Two moulded switch decks are stacked and clamped by six M8 rods, in three columns of two. Design the piece that takes the nuts of one column.

- The two rods of a column are 152 mm apart.
- It bears on moulded plastic bosses, 17.6 mm across with an 8.4 mm hole, which stand 11 mm proud of the deck.
- Outside it come M8 nuts. Those at the front have 18 mm conical washers; those at the rear have none.
- Three pieces sit at the front and one at the rear. The other two rear columns pass through mounting plates 4 mm thick, and all six rods are the same length and should project equally.
- The load is the pull of the tightened nuts, along the rods.
- The live bars begin 105 mm above and below the column's middle. Keep 14 mm of air to it.
- Damp plant rooms, 55 °C inside the cabinet.
- Yearly need: 800.

The nuts must not dig into plastic. A bare M8 nut, whose chamfered bearing face is only about 11.6 mm across, would press on about 50 mm² of the boss. A steel strap under it covers the boss's whole face, about 180 mm² round a 9 mm hole.

The strap is a flat strip, 178 × 20 × 4 mm, laser cut from mild steel and zinc plated. The 20 mm width covers both the boss and the 18 mm washer. The thickness matches the 4 mm mounting plates at the other rear columns, so every rod clamps the same length and one rod length serves all six.

The two 9 mm holes are 152 mm apart and leave 0.5 mm round each rod, which takes up the moulding's tolerance. The ends run 13 mm past the holes' centres, to 89 mm from the middle. That leaves 105 - 89 = 16 mm to the live bars. The strap is symmetrical, so it cannot be fitted the wrong way round.

The part in build123d (millimetres):

```python
"""Tie strap."""

from build123d import *

TIE_Z = 76
PLATE_T = 4
CLEAR = {3: 3.4, 4: 4.5, 5: 5.5, 6: 6.6, 8: 9, 10: 11, 12: 13.5}
CUT = Mode.SUBTRACT


def pads(places, w, h, r=0):
    with BuildSketch() as sketch:
        with Locations(*places):
            RectangleRounded(w, h, r) if r else Rectangle(w, h)
    return sketch.sketch


def pad(w, h, r=0):
    return pads([(0, 0)], w, h, r)


def discs(places, d):
    with BuildSketch() as sketch:
        with Locations(*places):
            Circle(d / 2)
    return sketch.sketch


def pierce(sketch):
    """Cuts the sketch right through the piece that is being built."""
    extrude(sketch, 1000, both=True, mode=CUT)


with BuildPart() as piece:
    extrude(pad(20, 2 * TIE_Z + 26, 3), PLATE_T)
    pierce(discs([(0, -TIE_Z), (0, TIE_Z)], CLEAR[8]))

result = piece.part
```
